We need a trim ring that closes the joint round a floor robot's faceplate and holds the plate's edge down. Heights are from the floor, radii from the robot's axis, in mm.

The faceplate ends in a flange whose top is at z 74.8 and which reaches radius 149.05. Inside radius 147 its bevel rises from z 76.4. The deck below has its top at z 73.4 and its underside at z 71. It offers six slots, 5.6 long and 2 wide, centred on radius 150.65 at bearings 30, 90, 150, 210, 270 and 330 degrees.

Stay inside radius 153, where the rear rim begins, and below z 79, where the moving bumper passes. The ring sees only fingers and cleaning cloths. It goes on from above, last of the covers, without tools. We build 300,000 a year.

The ring is a slim ABS moulding, 3 mm high and about 4 mm wide. Its inner edge, at radius 147.55, lies 1.5 mm over the faceplate's flange. Its top is level with the foot of the bevel at z 76.4.

Six hooks, 5 mm wide and 1.2 mm thick, go through the slots, and their 0.5 mm barbs catch 0.4 mm under the deck. A leg only 2.4 mm long cannot bend that far: 1.5 × 1.2 × 0.4 / 2.4² is 12.5% strain. The ring's slim section twists instead as each hook goes in.

The barbs face outward and stand past the ring's outer edge, so a two-part tool forms them without slides. Two edge gates feed the long, thin ring from opposite sides.

The model, in build123d:

```python
"""Retaining band."""

from build123d import *

DRAFT = 1
FACE_R = 147
BAND_R, BAND_HOOK_W, BAND_HOOKS = 151.6, 5, range(30, 360, 60)
PLATE_Z = 71
PLATE_TOP = 73.4


def outline(*corners, r=0):
    with BuildSketch(mode=Mode.PRIVATE) as s:
        Polygon(*corners, align=None)
        if r:
            fillet(s.vertices(), r)
    return s.sketch


def pad(sketch, z0, z1, draft=DRAFT, on=Plane.XY, mode=Mode.ADD):
    """Extrudes the sketch from z0 to z1; it narrows on the way by the draft."""
    solids = []
    for face in sketch.faces():
        solid = Solid.extrude(face.moved(Pos(0, 0, z0)), (0, 0, z1 - z0))
        if draft:
            walls = [f for f in solid.faces() if abs(f.normal_at().Z) < 0.5]
            solid = solid.draft(walls, Plane((0, 0, z0), z_dir=(0, 0, z1 - z0)), draft)
        solids.append(solid.moved(on.location))
    add(solids, mode=mode)


def revolved(section, at=(0, 0), mode=Mode.ADD):
    """Revolves a sketch in (radius, z) about the upright through at."""
    add(Solid.revolve((Plane.XZ * section).face(), 360, Axis.Z).moved(Pos(*at)), mode=mode)


def turned(*profile, at=(0, 0), mode=Mode.ADD):
    revolved(outline(*profile), at, mode)


with BuildPart() as band:
    turned((FACE_R + 0.55, 74.8), (FACE_R + 0.65, 76.4), (BAND_R - 0.8, 76.4), (BAND_R - 0.05, 75.6), (BAND_R, PLATE_TOP), (149.6, PLATE_TOP), (149.55, 74.8))
    r, tip = BAND_R - 0.05, PLATE_Z - 1.4  # the band twists as its hooks go in
    hook = outline((r - 1.2, PLATE_TOP), (r - 1.1, tip), (r - 0.1, tip), (r + 0.5, PLATE_Z - 0.3), (r + 0.5, PLATE_Z), (r, PLATE_Z), (r, PLATE_TOP))
    for a in BAND_HOOKS:
        pad(hook, -BAND_HOOK_W / 2, BAND_HOOK_W / 2, 0, Plane.YZ.rotated((0, 0, -a)))

result = band.part
```
